Inside the left leg of a 0.4 kg walking toy, a bar joins hip to ankle; standing on it bends it sideways with about 100 N mm, and it should lean no more than a degree or two. From the hip pin's axis at the toy's mid-plane, it turns on a 6 mm pin between a disc's face 19.2 mm out and the pin's end at 27.8, slides 3.5 mm each way on a 5 mm post 32 mm above, and holds an ankle pin 83.5 mm below and 8 mm behind, 3 mm thick and 3.2 mm beyond 35.4 mm out, between lugs at 25.2 and 38.1. Screws with 8.5 mm washers hold it on the hip pin and on the post, whose end is 27.65 mm out. A link with a 9.35 mm bore turns round the hip at 20.4 to 22.4 mm out, and two 4.8 mm bosses of the leg's shell cross 30.5 and 70.5 mm below, 9.6 and 10.6 mm behind. Behind the hip, a body slot 2.9 mm wide and 18 mm deep lets the bar keep out a 5 mm rod; 100,000 a year.

Stiffness decides this part. A plain ABS plate, 12.8 × 2.3 mm, would lean 100 × 83.5 / (2,300 × 13) = 0.28 rad, or 16°. Flanges 1.9 mm thick along both edges, 5.9 mm high on the lower outer side and 2.5 mm on both sides round the hip, bring that to about 1°. Moulding gives them for nothing.

The hip's hub reaches in to the crank's disc, and its 9.2 mm outside is the link's pivot. The ankle's hub makes a bore 12.7 mm long, so its play of 0.15 to 0.2 mm allows only about 0.8° of lean. Both bores are tightest in the plate and open with draft; the stepped pin follows the ankle's.

The guide slot is 5.15 mm wide and leaves 0.3 mm beyond the stroke at each end. Holes in side lobes take the shell's bosses. Behind the hip the plate widens into a guard that runs in the body's slot and fills the gap.

CAD program (CadQuery, mm):

```python
"""Left leg bar.

x runs outward from the toy's mid-plane, y to its back, z up from the floor; the hip pin's axis is at y = 0, z = 101.5.
"""

import math
import cadquery as cq

DRAFT = 1.0
PLAY = 0.1  # on each side of a running or slip fit
THRUST = 0.05  # at the faces that a load keeps together
BOSS_D = 4.8
CRANK_Z, THROW = 105, 3.5
CRANK_DISC = (17.6, 19.2)
CRANK_PIN_D = 6
GUIDE_RISE = 32
GUIDE_D = 5
HIP_Z = CRANK_Z - THROW
ANKLE_Y, ANKLE_Z = 8, 18
ANKLE_TIP_D = 3
ANKLE_HUB_D = 6.6
ANKLE_HUB_END = 38
LINK_PLAY = 0.15  # on the diameter, at every pin and slot that keeps the sole level
LINK_X = (20.4, 22.4)
BAR_X = (25.3, 27.6)
LEG_BAR_WIDE, FLANGE_WIDE, FLANGE_HIGH, FLANGE_DEEP, HIP_HUB_D = 12.8, 1.9, 2.5, 5.9, 9.2
OUTER_FLANGES, INNER_FLANGES = (31, 78, 88, 137), (76, 134)  # along z; the outer are deep up to the second height
HIP_GUARD = [(0, 84), (13.4, 84), (13.4, 89), (12.6, 92), (12.6, 102), (0, 108)]
LEG_SCREWS = [(9.6, 71), (10.6, 31)]


def slope(depth, angle=DRAFT):
    return abs(depth) * math.tan(math.radians(angle))


def rectangle(u0, u1, v0, v1):
    return [(u0, v0), (u1, v0), (u1, v1), (u0, v1)]


def moved_in(points, by):
    """The outline, anticlockwise, with every side moved inward."""
    corners = [cq.Vector(*p) for p in points]
    if sum(a.cross(b).z for a, b in zip(corners, corners[1:] + corners[:1])) < 0:
        corners.reverse()
    moved = []
    for before, here, after in zip(corners[-1:] + corners[:-1], corners, corners[1:] + corners[:1]):
        a, b = (cq.Vector(0, 0, 1).cross(way).normalized() for way in (here - before, after - here))
        point = here + (a + b) * (by / (1 + a.dot(b)))
        moved.append((point.x, point.y))
    return moved


def pad(points, start, end, taper=DRAFT):
    """An outline in (y, z), drawn out along x from start to end, narrowing by taper."""
    near = [cq.Vector(start, y, z) for y, z in moved_in(points, 0)]
    far = [cq.Vector(end, y, z) for y, z in moved_in(points, slope(end - start, taper))]
    sides = [[near[i - 1], near[i], far[i], far[i - 1]] for i in range(len(near))]
    faces = [cq.Face.makeFromWires(cq.Wire.makePolygon(outline, close=True)) for outline in (near, far, *sides)]
    return cq.Workplane(obj=cq.Solid.makeSolid(cq.Shell.makeShell(faces)))


def turned(centre, profile):
    """A profile of (radius, x), closed on the axis and revolved about the line along x through centre, in (y, z)."""
    points = [(profile[0][1], 0), *((x, r) for r, x in profile), (profile[-1][1], 0)]
    return cq.Workplane("XY", origin=(0, *centre)).polyline(points).close().revolve(360, (0, 0), (1, 0))


def plate():
    """The workplane of the bar's inner face, in (y, z)."""
    return cq.Workplane("YZ", origin=(BAR_X[0], 0, 0))


def strip(start, end, wide):
    """A bar with round ends, as thick as the plate, between two points in (y, z)."""
    dy, dz = end[0] - start[0], end[1] - start[1]
    return (
        plate()
        .center((start[0] + end[0]) / 2, (start[1] + end[1]) / 2)
        .slot2D(math.hypot(dy, dz) + wide, wide, math.degrees(math.atan2(dz, dy)))
        .extrude(BAR_X[1] - BAR_X[0])
    )


def make_left_leg_bar():
    """It hangs on the crank pin, slides on the guide post, and carries the levelling link, the leg's shells and the ankle."""
    slot = [(0, HIP_Z + GUIDE_RISE + way * (THROW + 0.3)) for way in (-1, 1)]
    half, face = LEG_BAR_WIDE / 2, BAR_X[1]
    thick = face - BAR_X[0]
    bend, deep_end, low_start, top = OUTER_FLANGES
    hip, ankle = (0, HIP_Z), (ANKLE_Y, ANKLE_Z)
    flanges = [[(side * (half - FLANGE_WIDE), top), (side * half, top), (side * half, bend - drop), (ANKLE_Y + side * 2.6, ANKLE_Z + side),
                (ANKLE_Y + side * 0.4, ANKLE_Z + side), (side * (half - FLANGE_WIDE), bend - drop - side * 0.6)] for side, drop in ((-1, 3), (1, 0))]

    part = plate().polyline([*flanges[0][1:4], *flanges[1][3:0:-1]]).close().extrude(thick)
    part = part.union(strip((0, bend), slot[1], LEG_BAR_WIDE)).union(strip((0, bend), ankle, 9))
    for y, z in LEG_SCREWS:
        part = part.union(strip((0, z), (y - 0.6, z), 8.2))
    # The guard runs in a slot of the back, and keeps a 5 mm rod out of the gap behind the thigh
    part = part.union(plate().polyline(HIP_GUARD).close().extrude(thick))
    part = part.cut(strip(*slot, GUIDE_D + LINK_PLAY))
    part = part.cut(plate().pushPoints(LEG_SCREWS).circle(BOSS_D / 2 + PLAY).extrude(thick))

    # Flanges from ankle to guide keep the body from leaning while it stands on this leg
    heights = (
        cq.Workplane("XZ")
        .polyline([(face, 0), (face + FLANGE_DEEP, 0), (face + FLANGE_DEEP, deep_end), (face + FLANGE_HIGH, low_start),
                   (face + FLANGE_HIGH, top + 1), (face, top + 1)])
        .close()
        .extrude(20, both=True)
    )
    for flange in flanges:
        part = part.union(pad(flange, face, face + FLANGE_DEEP + PLAY, taper=0.6).intersect(heights))
        part = part.union(pad(rectangle(flange[0][0], flange[1][0], *INNER_FLANGES), BAR_X[0], BAR_X[0] - FLANGE_HIGH))

    # The hip's hub bears on the crank's disc, and is the link's pivot
    radius, shoulder, end = HIP_HUB_D / 2, LINK_X[1] + 2 * PLAY, CRANK_DISC[1] + THRUST
    part = part.union(turned(hip, [(radius - 0.3, end), (radius - 0.03, end + 0.3), (radius, shoulder), (radius + 0.6, shoulder), (radius + 0.7, BAR_X[0])]))
    part = part.union(turned(ankle, [(ANKLE_HUB_D / 2, ANKLE_HUB_END), (ANKLE_HUB_D / 2 + slope(ANKLE_HUB_END - face, 0.6), face)]))

    # Both bores have their size in the plate, and open with draft toward a lead-in
    for centre, diameter, mouth, out in ((hip, CRANK_PIN_D, end, -1), (ankle, ANKLE_TIP_D, ANKLE_HUB_END, 1)):
        least = (diameter + LINK_PLAY) / 2
        most = least + slope(mouth - BAR_X[0], 0.55)
        part = part.cut(turned(centre, [(least, BAR_X[0] - out * 3), (least, BAR_X[0]), (most, mouth - out * 0.3), (most + 0.3, mouth)]))
    return part


result = make_left_leg_bar()
```
